Three identical pins connect the cylinder and timing bars of a log grapple to levers on its jaws. Each passes two 10 mm levers with 30 mm bores, 101 mm apart inside. Outside the far lever allow a 2 mm shim and 0.5 mm play; the levers must not be squeezed together. From there 50 mm is free. The pin may not turn in the levers: a fixed block, 8 mm high, stands on the near lever with its face 16 mm from the pin's axis. One pin goes in through a 38 mm hole.

Worst load, symmetric about the middle: 20.6 kN at 22 mm and 27 kN at 40.5 mm, all one way, on each side, carried by the levers at 55.5 mm. Bronze bushes turn on it, greased, in grit. 600 a year.

I treat it as a shoulder bolt. The shank is 123.5 mm long: both levers and the gap, plus shim and play. An M20 x 1.5 lock nut then pulls its washer against the pin's own shoulder and never pinches the levers.

Bending in the middle is (47.6 × 55.5 − 27 × 40.5 − 20.6 × 22) N m / 2,585 mm³ = 425 MPa, so it is turned from quenched and tempered 42CrMo4. The shank is induction hardened against grit and ground to 29.75 mm between centres, with a relief under the head for the wheel.

The head is 36 mm across, to pass the 38 mm hole, and 8 mm high like the block. A flat milled 15.5 mm from the axis faces the block with 0.5 mm to spare and stops the pin turning. The thread is 31 mm long, enough for washer and nut.

The part in build123d (millimetres):

```python
"""Link pin. A shoulder bolt, longer than its levers are wide: the nut (150 N m) holds the washer on the shoulder and clamps nothing else"""

from math import radians, tan
from build123d import *

PIN_D = 30
PIN_PLAY = 0.25  # comes off each ground pin; bores that are welded up on a mandrel stay in line within 0.2
END_PLAY = 0.5  # at each thrust face, once its shim is in
SHIM_T = 2
LEAD_IN = 1
CENTRE_DEPTH = 4  # 60 degree centres, on which pins are turned and ground
LEVER_T = 10
BAR_T = 15
BAR_GAP = 66
LINK_HEAD_D, LINK_HEAD_FLAT, LINK_HEAD = 36, 15.5, 8
LINK_THREAD, LINK_PITCH, LINK_THREAD_LENGTH = 20, 1.5, 31
LINK_RELIEF_D, LINK_RELIEF, GRIND_RELIEF_D, GRIND_RELIEF = 17.6, 2.5, 29, 2


def round_profile(points):
    """The half section (radius, z) of a turned piece."""
    with BuildSketch(Plane.XZ, mode=Mode.PRIVATE) as shape:
        Polygon(*points, align=None)
    return shape.sketch


def centre_hole(z, inward):
    """The half section of a centre hole in the end face at z."""
    return round_profile([(0, z), (CENTRE_DEPTH * tan(radians(30)), z), (0, z + inward * CENTRE_DEPTH)])


SHIM_ROOM = SHIM_T + END_PLAY
LINK_WIDTH = BAR_GAP + 2 * BAR_T
LEVER_GAP = LINK_WIDTH + 2 * SHIM_ROOM
LINK_GRIP = LEVER_GAP + 2 * LEVER_T
LINK_SHANK = LINK_GRIP + SHIM_ROOM

shank, shoulder, thread = (PIN_D - PIN_PLAY) / 2, -LINK_SHANK, LINK_THREAD / 2
end = shoulder - LINK_THREAD_LENGTH
with BuildPart() as pin:
    revolve(round_profile([
        (0, LINK_HEAD), (0, end), (thread - LINK_PITCH, end), (thread, end + LINK_PITCH), (thread, shoulder - LINK_RELIEF),
        (LINK_RELIEF_D / 2, shoulder - LINK_RELIEF), (LINK_RELIEF_D / 2, shoulder), (shank - LEAD_IN / 2, shoulder), (shank, shoulder + LEAD_IN / 2),
        (shank, -GRIND_RELIEF), (GRIND_RELIEF_D / 2, -GRIND_RELIEF), (GRIND_RELIEF_D / 2, 0),
        (LINK_HEAD_D / 2, 0), (LINK_HEAD_D / 2, LINK_HEAD - LEAD_IN), (LINK_HEAD_D / 2 - LEAD_IN, LINK_HEAD)]))
    revolve(centre_hole(end, 1), mode=Mode.SUBTRACT)
    revolve(centre_hole(LINK_HEAD, -1), mode=Mode.SUBTRACT)
    split(bisect_by=Plane.XZ.offset(LINK_HEAD_FLAT), keep=Keep.BOTTOM)

result = pin.part
```
